On the side of a servo motor, live wire joints need a splash-proof cover, 10,000 a year. It sits on a flat of the frame; y runs along the motor from the frame's rear end and h outward from the flat. M2.5 threads lie at x ±8.2, y 33.5 and at x 0, y 3.6. The flat is 20 mm wide, and its long edges are rounded to 2.5 mm. The gasket follows them underneath and is level on top; on the flat it is 1 mm thick and should be squeezed to 0.8 mm. Five crimped joints, 3.4 by 8 mm, lie between y = 8 and 29, the highest up to h = 8.1 mm at y = 20.6, round a 7 by 18 mm wire window centred at y = 24, with an earth screw at x 6.7, y 22. A 7.2 mm cable leaves toward the front at h = 5.6 mm, through a rubber bush with an 11 mm wide shoulder. A tie on its jacket, 8 mm across, has its front face at y = 28.9; a tug must end there and not at the joints. Keep within h = 15 mm, y = 50 mm and 28 mm width.

Because live joints lie inside, the material is the flame-resistant grade PBT-GF30 V0. The cover is moulded with a straight pull from its rim, so every inside feature has to open that way.

It is 45 mm long and 24 mm wide with 1.6 mm walls. The roof is 11 mm above the rim over the cable. From y = 29 it slopes down over the joints to 4.6 mm at the tail, where only a screw needs room.

The bosses of the two front screws double as jaws. They stand 6.6 mm apart at the rim and their ribs bite the 7.2 mm jacket. The 8 mm tie is wider than their gap, and a tug ends on their rear faces. But it laps each jaw by only 0.7 mm. A corner rounded to 1.5 mm like the front ones would take up all of that, and a hard tug could wedge the tie in between them. So the two rear corners beside the cable have a radius of only 0.3 mm, which gives the tie 0.4 mm of flat face on each side. The jaws' front faces stop the bush, which seals in an 8.8 mm notch in the end wall.

Round each screw a collar stands 0.8 mm below the rim. The screws draw it onto the frame, which sets the gasket's squeeze. Along the cable the side walls stand beyond the flat, over its round edges, where the gasket is thicker and is squeezed by the same 0.2 mm.

CAD program (CadQuery, mm):

```python
"""Power cover. z = 0 is its rim, 0.8 mm above the frame's flat, so h = z + 0.8; x and y are the brief's."""

import math
import cadquery as cq

GASKET_SET = 0.8
DRAFT, INSIDE_R = 1, 0.5
CLEAR = {2: 2.2, 2.5: 2.7, 3: 3.4}
COVER_L, COVER_W, COVER_H, COVER_WALL, COVER_LEAN = 45, 24, 11, 1.6, 15.5
COVER_TAIL_W, COVER_TAIL_H, COVER_WAIST, COVER_CREASE, COVER_END_LEAN = 19, 4.6, 26, 29, 6
COVER_SCREW_X, COVER_SCREW_Y, COVER_SEAT, RECESS_D = 8.2, 33.5, 3.6, 5.8
TAIL_SCREW_Y, TAIL_SEAT, COLLAR_STOP_D = 3.6, 1.5, 4
COVER_SCREWS = [(-COVER_SCREW_X, COVER_SCREW_Y), (COVER_SCREW_X, COVER_SCREW_Y), (0, TAIL_SCREW_Y)]
POWER_H = 4.8
POWER_NECK = 8.8
JAW_GAP = 6.6
JAW_FROM = 29
JAW_TO = 38.5
JAW_EDGE = 0.3  # small, so that the cable's tie bears on the flat beside it
JAW_RIB = 0.5
JAW_RIBS = (32, 35.5)


def tan(degrees):
    return math.tan(math.radians(degrees))


def cover_plan(wall=0.0, past=0.0):
    """The cover's foot print; past draws it on beyond both ends."""
    flare = (COVER_W - COVER_TAIL_W) / 2 / COVER_WAIST
    side = [
        (COVER_TAIL_W / 2 - wall + flare * (wall - past), wall - past),
        (COVER_W / 2 - wall, COVER_WAIST),
        (COVER_W / 2 - wall, COVER_L - wall + past),
    ]
    return side + [(-x, y) for x, y in side[::-1]]


def cover_body(wall=0.0):
    """The cover's outside, or with a wall the room in it."""
    roof, tail = COVER_H - wall, COVER_TAIL_H - wall
    side = [
        (wall, 0),
        (COVER_L - wall, 0),
        (COVER_L - wall - roof * tan(COVER_END_LEAN), roof),
        (COVER_CREASE, roof),
        (wall + tail * tan(2), tail + wall * 0.2),
    ]
    profile = cq.Workplane("YZ").polyline(side).close().extrude(COVER_W, both=True)
    return (
        cq.Workplane("XY")
        .polyline(cover_plan(wall, 8))
        .close()
        .extrude(COVER_H, taper=COVER_LEAN)
        .intersect(profile)
    )


def cover_room():
    """The hollow of the cover, less the screws' bosses; the two large ones are jaws, whose ribs bite the cable's jacket, and stop the bush."""
    jaws = (
        cq.Sketch()
        .push([(s * (JAW_GAP / 2 + 6), (JAW_FROM + JAW_TO) / 2) for s in (-1, 1)])
        .rect(12, JAW_TO - JAW_FROM)
        .reset()
        .vertices("<Y")
        .fillet(JAW_EDGE)
        .reset()
        .vertices(">Y")
        .fillet(1.5)
        .reset()
        .push([(s * JAW_GAP / 2, y) for s in (-1, 1) for y in JAW_RIBS])
        .circle(JAW_RIB)
        .reset()
        .clean()
    )
    tail_boss = (
        cq.Workplane("XY")
        .center(0, TAIL_SCREW_Y - 3)
        .slot2D(6 + RECESS_D + 2 * COVER_WALL, RECESS_D + 2 * COVER_WALL, 90)
        .extrude(COVER_H, taper=-DRAFT)
    )
    return (
        cover_body(COVER_WALL)
        .edges()
        .filter(lambda e: e.Center().z > 0.01)
        .fillet(INSIDE_R)
        .cut(cq.Workplane("XY").placeSketch(jaws).extrude(COVER_H, taper=-DRAFT))
        .cut(tail_boss)
    )


def neck_section(plane):
    """The cable's way through the cover's front wall: round above, open to the frame below."""
    r = POWER_NECK / 2
    return (
        plane.moveTo(-r, POWER_H)
        .lineTo(-r - 0.15, 0)
        .lineTo(r + 0.15, 0)
        .lineTo(r, POWER_H)
        .threePointArc((0, POWER_H + r), (-r, POWER_H))
        .close()
    )


neck = neck_section(cq.Workplane("XZ", origin=(0, COVER_L + 1, 0))).extrude(COVER_L + 1 - JAW_TO - 1)

cover = (
    cover_body()
    .edges()
    .filter(lambda e: e.Center().z > 0.01)
    .fillet(0.6)
    .cut(cover_room())
    .cut(neck)
)

for x, y in COVER_SCREWS[:2]:
    recess = cq.Solid.makeCone(
        RECESS_D / 2, RECESS_D / 2 + 0.15, COVER_H - COVER_SEAT + 0.5, pnt=cq.Vector(x, y, COVER_SEAT)
    )
    cover = cover.cut(cq.Workplane(obj=recess))

tail_recess = (
    cq.Workplane("XY", origin=(0, TAIL_SCREW_Y - 3, TAIL_SEAT))
    .slot2D(6 + RECESS_D, RECESS_D, 90)
    .extrude(COVER_H, taper=-DRAFT)
)
cover = cover.cut(tail_recess)

# the screws draw these collars onto the frame
collars = cq.Workplane("XY").pushPoints(COVER_SCREWS).circle(COLLAR_STOP_D / 2).extrude(-GASKET_SET)
holes = cq.Workplane("XY").pushPoints(COVER_SCREWS).circle(CLEAR[2.5] / 2).extrude(COVER_H, both=True)

result = cover.union(collars).cut(holes)
```
